One skeleton must serve left and right robot hands. Origin: centre of the wrist's face; x across, y toward the palm, z toward the fingers.

- Wrist: four M3 threads at x ±6.5, y 0 and 9.
- Everything else sits on a face at y −8, but for the M8 socket and the back cover, which sit behind it on the part's back.
- Knuckles: z 132, x ±10 and ±30, fanned 3° apart. M2.5 screws from behind hold each finger 8.5 and 15.5 below its knuckle, 2.2 toward +x, and its actuator 37.5 and 47.5 below, 2.7 toward −x.
- Thumb, M2.5: x 21, z 42.4 and 62.6; x −16.5 and −26.5, z 47.5. Mirrored for the right hand.
- Circuit board: M2 at x ±17.5, z 26.5.
- M8 × 0.75 socket: x 0, z 22.
- Cover screws, 2.2 mm, at x, z: 11, 11; 0, 74; −2.7, 108.

The load is 27 N at z 119, either way along y. Twenty a year.

All mounting points but the wrist's lie on the two sides of one flat wall, and the wrist's lie square to it. A flat plate with one bent foot does the job: laser-cut, bent, then drilled and tapped. 5052 bends well, but an inner radius equal to its thickness is tight in this temper and needs a trial bend.

I make it 4 mm thick, which gives the M2 and M8 fine threads their length and lets the M2.5 heads sink flush. The weakest section is in the foot, where two screw holes leave 27.2 of its 34 mm: 27 N × 117 mm on 27.2 × 4² / 6 = 73 mm³ gives 44 MPa.

Toward the fingers it widens to 71. The outermost countersink then keeps 1 mm of metal to the edge. The plate has the thumb holes of both hands, so there is one part to cut and stock. It is anodised black.

The part in OpenSCAD (millimetres):

```openscad
// Palm plate. Here z = 0 lies 26 below the wrist's face; x and y start at its centre.

$fn = 96;
eps = 0.01;

CLEAR_2 = 2.4;
CLEAR_2_5 = 2.9;
CLEAR_3 = 3.4;
SUNK = 2.24;
WRIST_TOP = 26;
// palm skeleton
PLATE_Y = -8;
PLATE_T = 4;
PLATE_BEND = 4;
PLATE_END = 154;
PLATE_FOOT = 13;
PLATE_HALF = [17, 31, 35.5];
PALM_POSTS = [[11, 37], [0, 100], [-2.7, 134]];
HAND_BOARD_Z = 52.5;
HAND_BOARD_HOLES = 35;
HAND_BOARD_THREAD = 2;
HAND_SOCKET_Z = 48;
HAND_SOCKET_THREAD = 8;
KNUCKLE = [7, 158];  // y and z of the knuckles
FINGER_PITCH = 20;
FINGER_FAN = 3;  // degrees from one finger to the next
CHEEKS = [10.4, 14];
SETBACK = 19;  // from the pinion to the actuator
PINION_W = 5;
ACTUATOR_SCREWS = [-18.5, -28.5];  // two M2.5 underneath
FINGER_LANE = (CHEEKS[0] - PINION_W) / 2;  // z of pinion and rack
BASE_SCREWS = [-8.5, -15.5];
BASE_SCREW_SIDE = 2.2;
SWING_AT = [21, 13, 81];
SWING_HUB = 10;
FORK_EAR = 5;
SWING_LEVEL = -(SWING_HUB + PINION_W) / 2;  // of its rack, from the hub's middle
WRIST_SCREWS_X = [-6.5, 6.5];
WRIST_SCREWS_Y = [0, 9];

back = PLATE_Y - PLATE_T;
outer = PLATE_BEND + PLATE_T;

// The inner faces of the fork's ears, round the thumb's base and its pinion.
fork_low = -SWING_HUB / 2 - PINION_W - 0.1;
fork_high = SWING_HUB / 2 + 0.1;

// The points of an arc of radius r that rounds the corner p between a and b.
function arc(a, p, b, r) =
    let (u = (a - p) / norm(a - p),
         w = (b - p) / norm(b - p),
         half = acos(u * w) / 2,
         centre = p + (u + w) / norm(u + w) * r / sin(half),
         from = p + u * r / tan(half) - centre,
         start = atan2(from.y, from.x),
         sweep = sign(cross(w, u)) * (180 - 2 * half),
         steps = max(2, ceil($fn * abs(sweep) / 360)))
    [for (i = [0:steps]) centre + r * [cos(start + sweep * i / steps), sin(start + sweep * i / steps)]];

// A polygon through [u, v, radius].
module outline(points) {
    n = len(points);
    flat = [for (p = points) [p[0], p[1]]];
    polygon([for (i = [0:n - 1])
        each points[i][2] > 0
            ? arc(flat[(i + n - 1) % n], flat[i], flat[(i + 1) % n], points[i][2])
            : [flat[i]]]);
}

// Across and along the flat of the plate.
module palm_plate_outline(start) {
    half = [
        [PLATE_HALF[0], start, 0],
        [PLATE_HALF[0], 38, 4],
        [PLATE_HALF[1], 66, 6],
        [PLATE_HALF[2], 104, 20],
        [PLATE_HALF[2], PLATE_END, 1]
    ];
    outline(concat(half, [for (i = [len(half) - 1:-1:0]) [-half[i][0], half[i][1], half[i][2]]]));
}

// A hole through the flat of the plate; sink is the diameter of a countersunk head.
module plate_hole(x, z, d, sink = 0) {
    translate([x, back, z])
        rotate([-90, 0, 0]) {
            translate([0, 0, -eps])
                cylinder(h = PLATE_T + 2 * eps, d = d);
            if (sink > 0)
                translate([0, 0, -eps])
                    cylinder(h = (sink - d) / 2 + eps, r1 = sink / 2 + eps, r2 = d / 2);
        }
}

module skeleton_screw(x, z) {
    plate_hole(x, z, CLEAR_2_5, SUNK * 2.5 + 0.3);
}

// Where each finger's base and actuator are screwed to the palm plate.
module finger_screws() {
    // The fingers fan out evenly from the index to the little one.
    for (out = [-1.5:1:1.5])
        translate([out * FINGER_PITCH, 0, KNUCKLE[1]])
            rotate([0, out * FINGER_FAN, 0]) {
                for (z = BASE_SCREWS)
                    skeleton_screw(BASE_SCREW_SIDE, z);
                for (z = ACTUATOR_SCREWS)
                    skeleton_screw(-FINGER_LANE, z - SETBACK);
            }
}

// Where the thumb's fork and swing actuator are screwed to the palm plate.
module thumb_screws(hand) {
    for (z = [fork_low - FORK_EAR / 2, fork_high + FORK_EAR / 2])
        skeleton_screw(hand * SWING_AT[0], SWING_AT[2] + z);
    for (x = ACTUATOR_SCREWS)
        skeleton_screw(hand * (SWING_AT[0] - SETBACK + x), SWING_AT[2] + SWING_LEVEL);
}

// The plate has the holes of both hands.
module palm_plate_holes() {
    finger_screws();
    for (hand = [1, -1])
        thumb_screws(hand);

    for (p = PALM_POSTS)
        plate_hole(p[0], p[1], CLEAR_2);

    plate_hole(0, HAND_SOCKET_Z, HAND_SOCKET_THREAD);

    for (x = [-HAND_BOARD_HOLES / 2, HAND_BOARD_HOLES / 2])
        plate_hole(x, HAND_BOARD_Z, HAND_BOARD_THREAD);

    for (x = WRIST_SCREWS_X, y = WRIST_SCREWS_Y)
        translate([x, y, WRIST_TOP - eps])
            cylinder(h = PLATE_T + 2 * eps, d = CLEAR_3);
}

difference() {
    union() {
        translate([0, PLATE_Y, 0])
            rotate([90, 0, 0])
                linear_extrude(PLATE_T)
                    palm_plate_outline(WRIST_TOP + outer);

        rotate([90, 0, 90])
            linear_extrude(2 * PLATE_HALF[0], center = true)
                outline([
                    [back, WRIST_TOP, outer],
                    [PLATE_FOOT, WRIST_TOP, 0],
                    [PLATE_FOOT, WRIST_TOP + PLATE_T, 0],
                    [PLATE_Y, WRIST_TOP + PLATE_T, PLATE_BEND],
                    [PLATE_Y, WRIST_TOP + outer + 1, 0],
                    [back, WRIST_TOP + outer + 1, 0]
                ]);
    }
    palm_plate_holes();
}
```
